- Closes one corner of a workbench cabinet between two drawer openings, and carries hung tools.
- Datum: the outer corner, x along the long side, y inwards along the end, z = 0 on the floor plate.
- Long-side opening: the drawer side wall's outer face is at x = 484.8. End opening: the side wall's outer face is at y = 25.8. Both walls are fastened to this part along their front edges.
- The floor plate reaches the long side's face from x = 38 on, and the end's face from y = 22.8 on. At the corner itself this part must cover down to z = -40.
- Worktop at z = 770. A partition's flange lies behind the wall at x 453–469.
- Hooks: 9 mm square holes, 38 mm pitch, lowest row z = 43; 20 kg in all.
- In a 2 g stop, five drawers pull the end opening's side wall outwards with 2.3 kN.
- Indoor workshop; 1,500 a year.

This piece is both a skin and the jamb of two openings, so I fold it in one from 1.2 mm DC01. A turret punches the 162 square holes, 9 columns by 18 rows. The columns run from x = 90 to 394 and stay clear of the partition's flange. The finish is powder.

The sheet runs 484.8 mm along the side, turns the corner and covers 25.8 mm of the end. Each edge then has a 22 mm return that lies flat on a drawer side wall. That gives the welds a broad lap, and the 2.3 kN pull loads them in shear.

Between the wall and the side wall behind it there are 24.6 mm for hook tails.

Only the corner reaches down to z = -40. Everything past x = 38, and the returns, end at z = 0 and stand on the floor plate.

The part in CadQuery (millimetres):

```python
"""Front wall, from the outer corner: z = 0 is its foot, 40 mm below the top of the floor plate, and y runs outwards, so the cabinet lies at -y."""

import cadquery as cq

L, W = 1135, 695
BOTTOM, SILL, TOP = 158, 198, 968
T = 1.2
JAMB_LAP = 22
RELIEF = 3  # a notch reaches this far past a flange's outside
POST = 41
WIDE_POST = 60
SQUARE, PITCH, ROWS, ROW_Z = 9, 38, 18, 241
PANEL_COLUMNS = 9
PANEL_X = 90
DRAWER_W = 565
SLIDE_T = 13.5  # the gap for a slide at each side of a drawer; with its sprung bayonets a 12.7 slide takes 12.7 to 14.4
JAMB = DRAWER_W / 2 + SLIDE_T
JAMB_Y = 76
JAMB_X = L - WIDE_POST + RELIEF
BEND = 2 * T  # outside radius of a fold; the inside radius is T


x, y = JAMB_X - 2 * JAMB - T, JAMB_Y + 2 * JAMB + T - W
wall = (
    cq.Workplane("XY")
    # outside of the sheet
    .moveTo(x, -JAMB_LAP)
    .lineTo(x, -BEND)
    .tangentArcPoint((-BEND, BEND))
    .lineTo(BEND, 0)
    .tangentArcPoint((-BEND, -BEND))
    .lineTo(0, y + BEND)
    .tangentArcPoint((BEND, -BEND))
    .lineTo(JAMB_LAP, y)
    # and back along its inside
    .lineTo(JAMB_LAP, y + T)
    .lineTo(BEND, y + T)
    .tangentArcPoint((-T, T))
    .lineTo(T, -BEND)
    .tangentArcPoint((T, T))
    .lineTo(x - BEND, -T)
    .tangentArcPoint((T, -T))
    .lineTo(x - T, -JAMB_LAP)
    .close()
    .extrude(TOP - BOTTOM)
)

# stands on the base
notch = cq.Workplane("XY").box(L, JAMB_LAP, SILL - BOTTOM, centered=False)
wall = wall.cut(notch.translate((POST - RELIEF, -JAMB_LAP, 0)))
wall = wall.cut(notch.translate((0, y + RELIEF - JAMB_LAP, 0)))

# square holes, from the first column and lowest row
perforation = (
    cq.Workplane("XZ")
    .center(PANEL_X + (PANEL_COLUMNS - 1) * PITCH / 2, ROW_Z - BOTTOM + (ROWS - 1) * PITCH / 2)
    .rarray(PITCH, PITCH, PANEL_COLUMNS, ROWS)
    .rect(SQUARE, SQUARE)
    .extrude(2 * T, both=True)
)
wall = wall.cut(perforation)

result = wall
```
